A hand electrode of bare stainless steel hangs upright in an aluminium rack on a therapy cart and must not touch the rack's metal. Its shank is 14 mm in diameter, under an 18 mm collar on which it hangs, and a 6 mm lead leaves its lower end. The user lifts it out and puts it back with one hand, lead and all. The rack is 26 mm thick and has a pocket for this holder, 44 mm wide and 38 mm deep, open to the front, its back corners rounded to a 5.5 mm radius. In the pocket's back are two M4 threads, 12 mm deep, 13 mm either side of the middle and at half height. Oil and disinfectant get on it; 200 a year.

An insulating block between electrode and rack answers the main demand, so I make it of PA12. At 200 a year it is sintered from powder, without a mould.

The block fills the pocket: 43.2 mm wide, 26 mm high and 40 mm deep, so it stands 2 mm proud of the rack. The shank drops into a 14.6 mm hole, with 0.3 mm all round for a one-handed return, and the collar rests on the nylon. A 7 mm slot from the hole to the front lets the 6 mm lead slip in sideways, yet is too narrow for the shank.

The two M4 screws lie on either side of the hole. Their heads sit 30 mm deep in 8 mm bores, where the electrode cannot touch them, and 10 mm of nylon remains under each head.

CAD program (FreeCAD, mm):

```python
"""Probe clip. x runs forward from the rack's rear face, and the pocket's back is at x = 24; y = 0 is the pocket's middle, z = 0 the rack's underside."""

import FreeCAD as App
import Part
from FreeCAD import Vector

RACK_W = 62
RACK_T = 26
SEAT_X = 38
CLEAR = {2.5: 2.9, 3: 3.4, 4: 4.5, 5: 5.5, 6: 6.6, 8: 9}

CLIP_W, CLIP_X, PROBE_D = 44, 24, 14


def clip_holes():
    along = Vector(-1, 0, 0)
    depth = RACK_W + 2 - CLIP_X
    holes = []
    for step in (-1, 1):
        start = Vector(RACK_W + 2.5, step * 13, RACK_T / 2)
        holes.append(Part.makeCylinder(CLEAR[4] / 2, depth + 1, start, along))
        holes.append(Part.makeCylinder(8 / 2, RACK_W - 8 - CLIP_X + 0.5, start, along))
    return holes


half = CLIP_W / 2 - 0.4
part = Part.makeBox(RACK_W + 2 - CLIP_X, 2 * half, RACK_T, Vector(CLIP_X, -half, 0))
part = part.makeFillet(6, [e for e in part.Edges if e.BoundBox.ZLength > RACK_T / 2])

probe = Part.makeCylinder((PROBE_D + 0.6) / 2, RACK_T + 2, Vector(SEAT_X + 8, 0, -1))
slot = Part.makeBox(RACK_W + 5 - (SEAT_X + 8), 7, RACK_T + 2, Vector(SEAT_X + 8, -3.5, -1))
part = part.cut(probe).cut(slot)
for hole in clip_holes():
    part = part.cut(hole)

result = part.removeSplitter()
Part.show(result)
```
